- Links a hand-drawn collar to a lock plate inside a mains connector. Drawn back 3 mm, it must swing the plate square and free the earth pin.
- Datum: centre of the connector's face, z toward the cord, earth on +y.
- Front wall's inside: z = 1.6, bore 25 x 17 mm.
- Plate: 12.8 mm wide, hinged at y = -4, z = 6. Its free edge reaches y = 8.2 and rests 3 mm forward of square.
- The earth pin, 6 x 2 mm at (0, 4), passes through. Guides round the live pins reach up to y = -0.7.
- Free tracks run back at x beyond ±10.9, y above -0.2, to z = 28.7. Rear stops at (±8.1, 6.8), z = 6.
- A 3 mm spring pushes forward at (-8.4, 3) with 3 to 6.5 N.
- Nose side slots: 6.4 mm high about y = 0, from z = 22.8 back. The collar's wall lies at x = 14.2 to 16, with side windows of the same height from z = 22.9 to 32.6 and, behind them, channels that open its inside to x = 15.1; it is pushed on from the front and must show a contrasting colour. Pulling the connector off by the collar takes up to 36 N.
- 200,000 a year.

Release takes only a few newtons, but pulling the connector off by its collar puts up to 36 N through the slider. I use unfilled PA6 V0, to be tested at that load, and mould it in red to mark the release.

The shape is a yoke. A bar 1.5 mm thick crosses in front of the plate's free edge, above a 13.2 mm wide opening for the pin and plate. Bar and arms stay at y = 0 or above, clear of the live pins' guides. The bar rests on the front wall and meets the rear stops after 3 mm. It also gives the spring its seat.

Two arms, 1.2 mm thick and 6 mm high, run back in the tracks to tabs at the sides. Each tab ramps up over 3 mm so that the collar can spring across it, then holds the collar with a 1 mm step behind. The tabs reach x = 15.9, just inside the collar's outer face.

All of it draws across the connector's axis, so a plain two-part mould is enough.

CAD program (FreeCAD, mm):

```python
"""Release slider. A yoke: its bar lies before the lock plate's free edge, and its tabs stand in the collar's windows."""

from math import radians, tan
import FreeCAD as App
import Part
from FreeCAD import Vector

DRAFT = 0.6
PLAY = 0.2
NOSE_L = 37
BORE, FACE_T = (25, 17, 2.5), 1.6
SLIDER_H, TAB_FROM, TAB_TO, TAB_X, TAB_RAMP = 6, 23, 32.5, 15.9, 3
ARM_X, ARM_T, ARM_END, TAB_INSIDE, TAB_LIP = 11.1, 1.2, 25.5, 12.9, 1.2
BAR_H, BAR_T, BAR_Y = 2, 1.5, BORE[1] / 2 - PLAY
CATCH = 0.8
PLATE_W = 12.8
CARRIER_FRONT = 7.6


def grown(outline, by):
    """The outline, offset all round."""
    return outline[0] + 2 * by, outline[1] + 2 * by, outline[2] + by


def rounded(outline, z):
    width, height, radius = outline
    x, y = width / 2 - radius, height / 2 - radius
    corners = [
        Part.makeCircle(radius, Vector(cx, cy, z), Vector(0, 0, 1), start, start + 90)
        for cx, cy, start in ((x, y, 0), (-x, y, 90), (-x, -y, 180), (x, -y, 270))
    ]
    edges = []
    for corner, following in zip(corners, corners[1:] + corners[:1]):
        edges += [corner, Part.makeLine(corner.Vertexes[-1].Point, following.Vertexes[0].Point)]
    return Part.Wire(edges)


def nose_bore(play=0):
    """The nose's bore, which widens with draft from z = 0."""
    start = grown(BORE, -play)
    end = grown(start, tan(radians(DRAFT)) * NOSE_L)
    return Part.makeLoft([rounded(start, 0), rounded(end, NOSE_L)], True, True)


def drafted(x_from, x_to, z_from, z_to, height):
    """A block that narrows with draft from y = 0."""
    inset = height * tan(radians(DRAFT))
    return Part.makeWedge(
        x_from, 0, z_from, z_from + inset, x_from + inset,
        x_to, height, z_to, z_to - inset, x_to - inset,
    )


def slider_gate():
    """The opening under the slider's bar, for the earth pin and the lock plate."""
    depth = BAR_Y - BAR_H
    widening = depth * tan(radians(DRAFT))
    x, z = PLATE_W / 2 + PLAY + widening, CARRIER_FRONT + widening
    return drafted(-x, x, -z, z, depth)


def pair(shape):
    """The shape and its mirror image across the YZ plane."""
    return [shape, shape.mirror(Vector(0, 0, 0), Vector(1, 0, 0))]


arm, lip = ARM_X + ARM_T, TAB_X - CATCH - PLAY

bar = drafted(-arm, arm, FACE_T, FACE_T + BAR_T, BAR_Y).cut(slider_gate()).common(nose_bore(PLAY))

arms = pair(drafted(ARM_X, arm, FACE_T, ARM_END, SLIDER_H))

# the tabs' roots
roots = pair(Part.makeBox(
    ARM_T, SLIDER_H / 2, ARM_END - TAB_FROM,
    Vector((arm + TAB_INSIDE - ARM_T) / 2, 0, TAB_FROM),
))

# tabs, with a lip under the collar
profile = [
    (TAB_INSIDE, TAB_FROM), (TAB_X - CATCH, TAB_FROM), (TAB_X, TAB_FROM + TAB_RAMP), (TAB_X, TAB_TO),
    (lip, TAB_TO), (lip, TAB_TO + TAB_LIP), (TAB_INSIDE, TAB_TO + TAB_LIP),
]
outline = Part.makePolygon([Vector(x, -SLIDER_H / 2, z) for x, z in profile + profile[:1]])
tabs = pair(Part.Face(outline).extrude(Vector(0, SLIDER_H, 0)))

result = bar.multiFuse(arms + roots + tabs).removeSplitter()
Part.show(result)
```
